This part carries one free-running wheel of a pool robot and lets it steer itself. When the robot reverses, the wheel's axle must swing from one end of its range to the other, with no spring or drive.

Datum: the axis of the socket above the wheel, at axle height. The wheel is 40 mm across, its hub 16.4 mm wide. The axle is a loose 4 mm pin with 25.3 mm between head and clip. It swings 7.5° each way from square, about a point 10.5 mm to the left.

The well's roof is 25 mm up. Its socket is 8.16 mm wide and ends 31.5 mm up, where a 3.4 mm hole goes on through 2.5 mm of plastic, for a 2.9 × 9.5 mm thread-forming screw. A 3.7 mm hole through the 2.5 mm roof lies 16 mm toward the robot's middle. The well's inner wall is about 22 mm away on that side.

Worst load: 80 N up through the wheel, when the full robot is set down. Pool water and grit, no grease. 100,000 a year.

The pin has to roll and turn in the part with only water to lubricate it, so I mould it in acetal, which slides well and takes up little water.

Two legs, about 3 mm thick with 18 mm between them, leave the hub 0.8 mm on each side when the pin is square, and about 0.3 mm at 7.5°. The left leg has an eye 4.5 mm long and 4.2 mm high. The right one has a level slot of the same height, 10 mm long, whose ends stop the pin at 7.5° each way. The turning wheel spins the pin, so on reversal it rolls along the slot's roof. One stepped slide cores both holes in line. At 80 N each leg sees 40 / (4 × 3) = 3.3 MPa averaged over the pin's width; on the slot's flat roof the peak is higher. There the pin bears along a line, with 40 / 3 = 13.3 N/mm, a contact modulus of about 3100 MPa and a radius of 2 mm: √(13.3 × 3100 / (π × 2)) = 81 MPa. Acetal that yields at 65 MPa starts to dent under a line at about 1.7 times that, 110 MPa, so the roof holds.

An 8 mm stem fills the socket and takes a thread-forming screw from above, in a 2.3 mm hole. A 3.5 mm peg on a short arm fixes the angle. The crown clears the wheel by 1.4 mm.

CAD program (build123d, mm):

```python
"""End fork. z = 0 is the pool floor, 20 mm below the brief's datum; left is -x, and the robot's middle lies toward -y."""

import math
from build123d import *

DRAFT = 1
PLAY = 0.2
PILOT_D = 2.3
PILOT_DEPTH = 8.5
WHEEL_D = 40
AXLE_D = 4
AXLE_L = 28
SKEW = 15
WELL_Z = 45
WELL_ROOF = 2.5
FORK_GAP, FORK_LEG, FORK_L = 18, 3, 18
STEM_D, STEM_Z, PEG_D, PEG_Y = 8, 51.5, 3.5, -16  # a fork is screwed up against its stem's end and clocked by a peg
EYE_X = (FORK_GAP + FORK_LEG) / 2


def drawn(face, z0, z1, draft=DRAFT, on=Plane.XY):
    """A flat outline drawn out from z0 to z1, and narrowing on the way."""
    face = Pos(Z=z0) * face.faces()[0]
    if face.normal_at().Z * (z1 - z0) < 0:
        face = -face
    way = Vector(0, 0, z1 - z0)
    return on.location * (Solid.extrude_taper(face, way, draft) if draft else Solid.extrude(face, way))


def post(x, y, z0, z1, d, draft=DRAFT, on=Plane.XY):
    """A round boss or core pin, d across at z0."""
    base, high = Plane((x, y, z0), (1, 0, 0), (0, 0, math.copysign(1, z1 - z0))), abs(z1 - z0)
    tip = d / 2 - high * math.tan(math.radians(draft))
    return on.location * (Solid.make_cone(d / 2, tip, high, base) if draft else Solid.make_cylinder(d / 2, high, base))


def pilot(x, y, z0, z1, on=Plane.XY):
    """The cored hole of a thread-forming screw that enters at z0, with its lead-in."""
    way, r = math.copysign(1, z1 - z0), PILOT_D / 2
    return on.location * Pos(x, y) * turned([(0, z0), (r + 0.4, z0), (r, z0 + 0.5 * way), (r - abs(z1 - z0) / 110, z1), (0, z1)])


def pad(x, y, z0, z1, w, l, r=0.0, draft=DRAFT, turn=0, on=Plane.XY):
    """A block, rib or pocket, w by l at z0, with corners of radius r; oblong if r is half its width."""
    with BuildSketch() as sketch:
        with Locations((x, y)):
            if r >= min(w, l) / 2:
                SlotOverall(max(w, l), min(w, l), rotation=turn + 90 * (l > w))
            elif r:
                RectangleRounded(w, l, r, rotation=turn)
            else:
                Rectangle(w, l, rotation=turn)
    return drawn(sketch.sketch, z0, z1, draft, on)


def both_sides(points):
    """The corners of a symmetric outline from those of its right half."""
    return points + [(-x, y) for x, y in points[::-1]]


def turned(profile):
    """A solid revolved about z from its (r, z) corners."""
    return Solid.revolve(Face(Wire.make_polygon([(r, 0, z) for r, z in profile])), 360, Axis.Z)


FORK_CROWN_Z = WELL_Z - 3.6
AXLE_Z = WHEEL_D / 2


def axle_holes(skew):
    """The eye in the -x leg and the slot in the other, for an axle that swings through skew about the eye; with none, two round holes."""
    half, bore = math.radians(skew / 2), AXLE_D + PLAY
    if not skew:
        return post(0, AXLE_Z, -AXLE_L / 2, 30, bore, 0, Plane.YZ)
    long = lambda reach: AXLE_D / math.cos(half) + 2 * reach * math.tan(half) + 0.04
    eye = pad(0, AXLE_Z, -AXLE_L / 2, 0, long(FORK_LEG / 2), bore, bore, 0, on=Plane.YZ)
    return eye + pad(0, AXLE_Z, 0, 30, long(2 * EYE_X + FORK_LEG / 2), bore, bore, 0, on=Plane.YZ)


skew = SKEW

with BuildSketch(Plane.YZ) as side:
    Polygon(*both_sides([(FORK_L / 2 - 0.7, AXLE_Z - 5.5), (FORK_L / 2, FORK_CROWN_Z + 1)]), align=None)
    fillet(side.vertices().group_by(Axis.Y)[0], 5)
with BuildPart() as part:
    add(pad(0, 0, FORK_CROWN_Z, WELL_Z - PLAY, FORK_GAP + 2 * FORK_LEG + 0.8, FORK_L + 0.4, 0.5))
    add(pad(0, PEG_Y + 4, FORK_CROWN_Z, WELL_Z - PLAY, STEM_D, 15, STEM_D))
    add([Pos(X=-20) * Solid.extrude(side.sketch.face(), (40, 0, 0)) & pad(x, 0, FORK_CROWN_Z + 1, 10, FORK_LEG + 0.4, 40, draft=0.55) for x in (-EYE_X, EYE_X)])
    add([post(0, 0, WELL_Z - 1, STEM_Z, STEM_D, 0.55), post(0, PEG_Y, WELL_Z - 1, WELL_Z + WELL_ROOF, PEG_D + 0.05, 0.55)])
    chamfer([edge for z in (STEM_Z, WELL_Z + WELL_ROOF) for edge in part.edges().filter_by_position(Axis.Z, z - 0.01, z + 0.01)], 0.4)
    add([pilot(0, 0, STEM_Z, STEM_Z - PILOT_DEPTH), axle_holes(skew)], mode=Mode.SUBTRACT)

result = part.part
```
